Each wheel of a hanging monorail vehicle sits on a stub axle, and this part carries that axle from the frame below the rail. Measured from the axle's line and the rail's middle plane, the wheel load of up to 0.61 kN acts 25 mm out. Two ball bearings, 20 × 42 × 12 mm, sit at 50 to 62 and 74 to 86 mm.

The frame's seat lies 116.3 mm below the axle, in a groove from 46 to 86 mm, with two M8 screws 44 mm apart at 66 mm. A 6 mm cover is held on the outer face at 86 mm by four M5 screws in a 54 mm square; on one part in four, the same screws also hold a reducer on top of the cover. A safety lug takes two M6 screws on one edge, at 54 and 78 mm, 35 mm below the axle, and a roller arm takes two M8 screws on top, 44 mm apart at 56 mm, 35 mm above it. Make 240 a year.

Both bearings must share one line, so the part is milled from 6061-T6 with both seats bored in one pass from the outer face. The 42 mm bore is 36 mm deep. A 4 mm lip with a 36 mm opening stops the inner bearing, and the cover on the outer face stops the other.

The block is 40 mm thick to hold both bearings and 70 mm wide to surround the M5 square. Its foot fits the width of the frame's groove.

Below the bearings a pocket, 46 × 42 mm and 30 mm deep, removes metal and leaves a 10 mm wall with two 12 mm flanks. The wheel load acts about 36 mm from the middle of that section: 606 N × 36 mm = 22 N m, or about 3 MPa. The part is therefore stiff rather than highly stressed. The lug, arm and foot screws all go into blind threads, clear of the bore and the pocket.

The part in CadQuery (millimetres):

```python
"""Cheek. About the axle, which runs along x from the middle of the rail."""

import cadquery as cq

PITCH = {3: 0.5, 4: 0.7, 5: 0.8, 6: 1, 8: 1.25, 10: 1.5, 12: 1.75}  # ISO 261 coarse threads
LEAD_IN = 0.5
RAIL_Z = 1160
FLANGE_T = 20
TREAD_Z = RAIL_Z + FLANGE_T
BASE_Z = 1113
BASE_T = 15
GROOVE = 2
BASE_TOP = BASE_Z + BASE_T
WHEEL_D = 125
TYRE_GIVE = 0.2  # under the vehicle's weight
AXLE_Z = TREAD_Z + WHEEL_D / 2 - TYRE_GIVE
CHEEK_X, CHEEK_T, CHEEK_W, CHEEK_LIP, CHEEK_BOLT = 46, 40, 70, 4, 22
CHEEK_OUT, CHEEK_MID, CHEEK_FOOT = CHEEK_X + CHEEK_T, CHEEK_X + CHEEK_T / 2, BASE_TOP - GROOVE - AXLE_Z
AXLE_BEARING = (20, 27, 42, 12)  # 6004: bore, inner ring, outside, width
CAP_PITCH = 54
PILOT_D = 36
LUG_BOLTS = (54, 78)
LUG_BOLT_DROP = 35
UPPER_BOLT_X = 56
SIDES = (1, -1)


def square(pitch):
    return [(a * pitch / 2, b * pitch / 2) for a in SIDES for b in SIDES]


def holes(body, d, face, points, depth):
    """Holes into the face, a workplane that looks out of the body."""
    return body.cut(face.pushPoints(points).circle(d / 2).extrude(-depth))


def blind_threads(body, size, face, points, depth):
    body = holes(body, size, face, points, depth)
    return holes(body, size - PITCH[size], face, points, depth + 3 * PITCH[size])


half = CHEEK_W / 2
outside = cq.Workplane("YZ", origin=(CHEEK_OUT, 0, 0))
foot = cq.Workplane("YX", origin=(0, 0, CHEEK_FOOT))
side = cq.Workplane("ZX", origin=(0, half, 0))
top = cq.Workplane("XY", origin=(0, 0, half))

cheek = (
    cq.Workplane("YZ", origin=(CHEEK_X, 0, 0))
    .center(0, (half + CHEEK_FOOT) / 2)
    .rect(CHEEK_W, half - CHEEK_FOOT)
    .extrude(CHEEK_T)
    .edges("|X and >Z")
    .fillet(6)
)
window = (
    cq.Workplane("YZ", origin=(CHEEK_X + 10, 0, 0))
    .center(0, -66)
    .rect(46, 42)
    .extrude(CHEEK_T - 10)
    .edges("|X")
    .fillet(10)
)
cheek = cheek.cut(window)
cheek = holes(cheek, AXLE_BEARING[2] + 0.01, outside, [(0, 0)], CHEEK_T - CHEEK_LIP)
cheek = cheek.faces(">X").edges("%CIRCLE").edges(cq.selectors.RadiusNthSelector(-1)).chamfer(LEAD_IN)
cheek = holes(cheek, PILOT_D, outside, [(0, 0)], CHEEK_T)
cheek = blind_threads(cheek, 5, outside, square(CAP_PITCH), 16)
cheek = blind_threads(cheek, 8, foot, [(s * CHEEK_BOLT, CHEEK_MID) for s in SIDES], 20)
cheek = blind_threads(cheek, 6, side, [(-LUG_BOLT_DROP, x) for x in LUG_BOLTS], 12)
cheek = blind_threads(cheek, 8, top, [(UPPER_BOLT_X, s * CHEEK_BOLT) for s in SIDES], 17)

result = cheek
```
